We need the base ring for a light carrier of coiled glass tube, used at up to 325 °C. Two go into each carrier, the second turned over on top of the first. Heights are from the bench, radii from the carrier's axis.

- Seven posts, evenly spaced at 51.43°, stand inside the rings. Each has two upright round legs, 6.2 mm apart on centres, whose outer faces are at radius 89.6 mm. Both rings are joined to every leg.
- The rings meet at the posts, 4 mm up.
- Between posts, a hanger rod of up to 1.5 mm must pass between the rings; a thin plate lies on the lower one.
- The lower ring stands on the bench; the coil rests on the upper one at 8 mm.

Lifting the carrier by one post puts 40 N mm into the rings there. Room: a 210 mm circle. Quantity: 40,000 a year.

The rings must touch at the posts and stand apart everywhere else, so one wire shape does both jobs. I bend 1.5 mm hard-drawn 304 wire on a CNC bender. At each post it rises 2.5 mm to a flat 9 mm long; between posts it runs straight and low.

Turned over, the second ring meets the first flat to flat at 4 mm, and the straights leave an opening 5 mm high for the rod. The lower straights are the feet.

All bends have a 4 mm centre-line radius. They leave 7.1 mm of each flat straight, so legs 3.1 mm either side of the middle still bear on straight wire.

The lifting moment leaves the post through four wires, about 10 N mm each. Taken wholly as torsion that is 10 / 0.66 = 15 MPa, which is little for this wire.

The ends meet in the middle of one flat, between two legs, and are butt-welded.

The model, in CadQuery:

```python
"""Ring."""

import math

import cadquery as cq

POSTS = 7
STEP = 360 / POSTS
POST_R = 89
RING_WIRE = 1.5
RING_BEND = 4
CORNER_FLAT = 9
CORNER_WIDTH = 19
JOGGLE = 2.5
BUTT_GAP = 0.1  # drawn shut in the jig and butt-welded
POST_WIRE = 1.2


def rotate_z(p, angle):
    """The point turned about the Z axis, in degrees."""
    c, s = math.cos(math.radians(angle)), math.sin(math.radians(angle))
    return cq.Vector(p.x * c - p.y * s, p.x * s + p.y * c, p.z)


def fillet_polyline(points, radius):
    """A wire through the points, with an arc of the radius at each inner corner."""
    edges = []
    start = points[0]
    for before, p, after in zip(points, points[1:], points[2:]):
        u, v = (before - p).normalized(), (after - p).normalized()
        half = u.getAngle(v) / 2
        setback = radius / math.tan(half)
        arc_start, arc_end = p + u * setback, p + v * setback
        arc_mid = p + (u + v).normalized() * (radius / math.sin(half) - radius)
        edges.append(cq.Edge.makeLine(start, arc_start))
        edges.append(cq.Edge.makeThreePointArc(arc_start, arc_mid, arc_end))
        start = arc_end
    edges.append(cq.Edge.makeLine(start, points[-1]))
    return cq.Wire.assembleEdges(edges)


def ring_path():
    """Seven feet and seven raised corners; the ends butt in a corner, between the legs of a post."""
    r, low = POST_R + (POST_WIRE + RING_WIRE) / 2, RING_WIRE / 2
    high = low + JOGGLE
    corner = [cq.Vector(r, -CORNER_WIDTH / 2, low), cq.Vector(r, -CORNER_FLAT / 2, high),
              cq.Vector(r, CORNER_FLAT / 2, high), cq.Vector(r, CORNER_WIDTH / 2, low)]
    points = [rotate_z(p, k * STEP) for k in range(POSTS) for p in corner]
    start, end = cq.Vector(r, BUTT_GAP / 2, high), cq.Vector(r, -BUTT_GAP / 2, high)
    return start, fillet_polyline([start, *points[2:], *points[:2], end], RING_BEND)


start, path = ring_path()
d = RING_WIRE

result = (
    cq.Workplane("ZX", origin=start.toTuple())
    .circle(d / 2)
    .sweep(path, transition="transformed")
)
```
